Please design the carrier for the encoder magnet on the tail of a servo motor's shaft. An angle sensor looks at the magnet end-on, so any wobble reads as angle error.

Measure from the shoulder where the tail begins. The tail is 7.98 mm across and 4.8 long, with a flat 0.5 deep that starts 0.5 from the shoulder. The magnet is a disc, 10 mm across and 2.5 thick, magnetised across its diameter. The sensor's face is 8.9 mm from the shoulder and wants a gap of 1 to 1.5 mm. The part turns at up to 6000 rpm at about 90 °C. It must never slip, since the stored angle offset would be lost, but it has to come off for service.

A steel carrier would short the field of a magnet magnetised across its diameter, so the hub is brass, C360 for easy turning.

It is 15 mm across and 7.7 long. An 8 mm bore, 5.2 deep, takes the tail; a 10.04 mm pocket takes the magnet, with 0.02 a side for adhesive. Both are bored in one chucking, which keeps the magnet true to the shaft. The magnet rests on the 1 mm step between them, 0.4 clear of the tail's end, so the hub seats on the shoulder and nowhere else. The magnet's face is then 7.7 from the shoulder, which leaves a gap of 1.2.

A cross hole for an M2.5 set screw, 3.1 from the shoulder, meets the flat on the tail. The screw cannot creep round the shaft, medium thread locker keeps it from backing out, and one key still frees the hub. Small chamfers of 0.3 lead in tail and magnet.

CAD program (build123d, mm):

```python
"""Encoder hub."""

from build123d import *

glue_gap = 0.04
tail_d = 8
hub_d = 15
hub_bore_l = 5.2
hub_chamfer = 0.3
set_screw_d = 2.5
set_screw_z = 3.1
target_d, target_t = 10, 2.5


def outline(*corners, plane=Plane.XY):
    """A face through (x, y) or (x, y, radius)."""
    if sum(a[0] * b[1] - b[0] * a[1] for a, b in zip(corners, corners[1:] + corners[:1])) < 0:
        corners = corners[::-1]
    with BuildSketch() as sketch:
        Polygon(*[c[:2] for c in corners], align=None)
        for radius in {c[2] for c in corners if c[2:]}:
            points = sketch.vertices()
            fillet([points.sort_by_distance(c[:2])[0] for c in corners if c[2:] == (radius,)], radius)
    return plane * sketch.face()


def half_section(*corners):
    """A face through (r, z), to be revolved about z."""
    return outline(*corners, plane=Plane.XZ)


bore, pocket, length, c = tail_d / 2, (target_d + glue_gap) / 2, hub_bore_l + target_t, hub_chamfer
with BuildPart() as hub:
    revolve(half_section((bore + c, 0), (hub_d / 2, 0), (hub_d / 2, length - c), (hub_d / 2 - c, length), (pocket + c, length), (pocket, length - c),
                         (pocket, hub_bore_l), (bore, hub_bore_l), (bore, c)), Axis.Z)
    with BuildSketch(Plane.YZ):
        with Locations((0, set_screw_z)):
            Circle(set_screw_d / 2)
    extrude(amount=hub_d, mode=Mode.SUBTRACT)

result = hub.part
```
